- Moving part that presses a vacuum valve's swinging plate onto its seal. A spring shuts it; air at 6 bar opens it.
- Datum: the stop above the ring, on the valve's axis. Depths are measured down from it.
- Cylinder: bore 310 down to 34, then 270 down to 54.5. Air enters at the step between them.
- Wave spring, 275 inside and 305 outside, against the stop: 9.6 kN at 16 long, 7.8 kN at 19.
- The plate's top is at 87.5 while it swings and at 89.5 when shut. The seal beneath it has a diameter of 265.
- A passage of 250 must stay open through the middle.
- Vacuum with chlorine and hydrogen bromide inside and round the spring.
- 60 systems a year with six valves each: 360.

A spring that shuts and air that opens call for a piston round the gas passage, sealed on two diameters. Sleeve and piston are one piece of 6061, turned from a forged ring in one chucking. Both seal grooves then run true in bores that leave only 0.15 mm all round. Hard anodising resists the gases.

Air acts on the step between 310 and 270, which is 18,200 mm². At 0.7 N/mm² absolute it lifts with 12.7 kN, against the spring's 9.6.

The ring is 86.5 tall. Raised, it clears the swinging plate by 1 mm, and it comes down 3 mm to shut. Its foot runs from 250 to about 269 across, so it bears right over the 265 seal.

The piston is 14 thick, which leaves 3.8 mm on each side of its 6.4 groove. Above it a skirt shields the spring from the gas stream and meets the stop. Four 3 mm holes in the skirt let the spring's room be pumped out.

CAD program (build123d, mm):

```python
"""Locking ring. Air holds it up. Vented, it bears on the plate over the seat seal with 4.9 kN: the spring's force, less 1.8 kN of room air and 1.1 kN of friction.
Heights are measured up from the floor under the machine; the stop, from which the brief measures down, is at z = 806.5."""

import math
from build123d import *

ADD, CUT = Mode.ADD, Mode.SUBTRACT
UP = (0, 0, 1)
RIGHT = (1, 0, 0)


def facing(out, *points):
    """Places on a face, with z along out; on a wall their y points up."""
    across = RIGHT if out[2] else Vector(UP).cross(Vector(out))
    return [Plane(point, across, out).location for point in points]


def around(radius, count, z, start=0, out=UP):
    return [Rot(0, 0, start + 360 / count * k) * facing(out, (radius, 0, z))[0] for k in range(count)]


def both(half, middle=0):
    return middle - half, middle + half


GROOVE_W = 6.4
DECK_TOP = 803
PUMP_BORE = 250
PORT_PILOT = (320, 3)
VALVE_FLOOR = 703
PENDULUM_T = 14
LOCKING_BORES, LOCKING_PLAY, LOCKING_GROOVE, LOCKING_STROKE = (270, 310), 0.3, 4, 3
LOCKING_Z, PISTON_Z, LOCKING_SEAL_Z = (VALVE_FLOOR + PENDULUM_T + LOCKING_STROKE, DECK_TOP + PORT_PILOT[1] + 0.5), (776.5, 790.5), (763, 783.5)
WAVE_SPRING = (305, 275)
WAVES = 4


def filleted(points, radii, closed):
    """A wire through the points, with each corner rounded by its radius."""
    points, stops = [Vector(p) for p in points], []
    for k, (p, r) in enumerate(zip(points, radii)):
        if not r or not closed and k in (0, len(points) - 1):
            stops.append([p])
            continue
        a, b = (points[k - 1] - p).normalized(), (points[(k + 1) % len(points)] - p).normalized()
        half = math.acos(a.dot(b)) / 2
        stops.append([p + a * (r / math.tan(half)), p + (a + b).normalized() * (r / math.sin(half) - r), p + b * (r / math.tan(half))])
    edges = []
    for k, stop in enumerate(stops):
        if len(stop) == 3:
            edges.append(Edge.make_three_point_arc(*stop))
        onward = stops[(k + 1) % len(stops)][0]
        if (closed or k + 1 < len(stops)) and (onward - stop[-1]).length > 1e-6:
            edges.append(Edge.make_line(stop[-1], onward))
    return Wire(edges)


def outline(*corners):
    """A sketch with corners (u, v) or (u, v, radius)."""
    if sum(a[0] * b[1] - a[1] * b[0] for a, b in zip(corners, corners[1:] + corners[:1])) < 0:
        corners = corners[::-1]
    return Face(filleted([c[:2] for c in corners], [c[2] if len(c) > 2 else 0 for c in corners], True))


def disc(d, u=0, v=0):
    return Face(Wire.make_circle(d / 2, Plane((u, v, 0))))


def turned(*profile, mode=ADD):
    revolve(Plane.XZ * outline(*profile), Axis.Z, mode=mode)


def drill(places, d, depth, start=0):
    """Holes under the places, from start to depth."""
    extrude([place * Pos(0, 0, -depth) * disc(d) for place in places], amount=depth - start, mode=CUT)


def locking_ring_profile():
    """The outside from the foot up: sleeve, piston, and the skirt that shields the spring."""
    (foot, top), (low, high), (sleeve, piston) = LOCKING_Z, PISTON_Z, ((d - LOCKING_PLAY) / 2 for d in LOCKING_BORES)
    skirt = WAVE_SPRING[1] / 2 - 1
    return [(sleeve - 0.5, foot), (sleeve, foot + 1), (sleeve, low), (piston, low), (piston, high), (skirt, high), (skirt, top)]


def locking_ring_grooves():
    return [[(r, z) for r, span in ((d / 2, zs), (d / 2 - LOCKING_GROOVE, zs[::-1])) for z in span] for d, middle in zip(LOCKING_BORES, LOCKING_SEAL_Z) for zs in [both(GROOVE_W / 2, middle)]]


def locking_ring_vents():
    """They pump out the spring's room."""
    return around(WAVE_SPRING[1] / 2, WAVES, (PISTON_Z[1] + LOCKING_Z[1]) / 2, 0, RIGHT)


with BuildPart() as piston:
    turned((PUMP_BORE / 2, LOCKING_Z[0]), *locking_ring_profile(), (PUMP_BORE / 2, LOCKING_Z[1]))
    for section in locking_ring_grooves():
        turned(*section, mode=CUT)
    drill(locking_ring_vents(), 3, 15)

result = piston.part
```
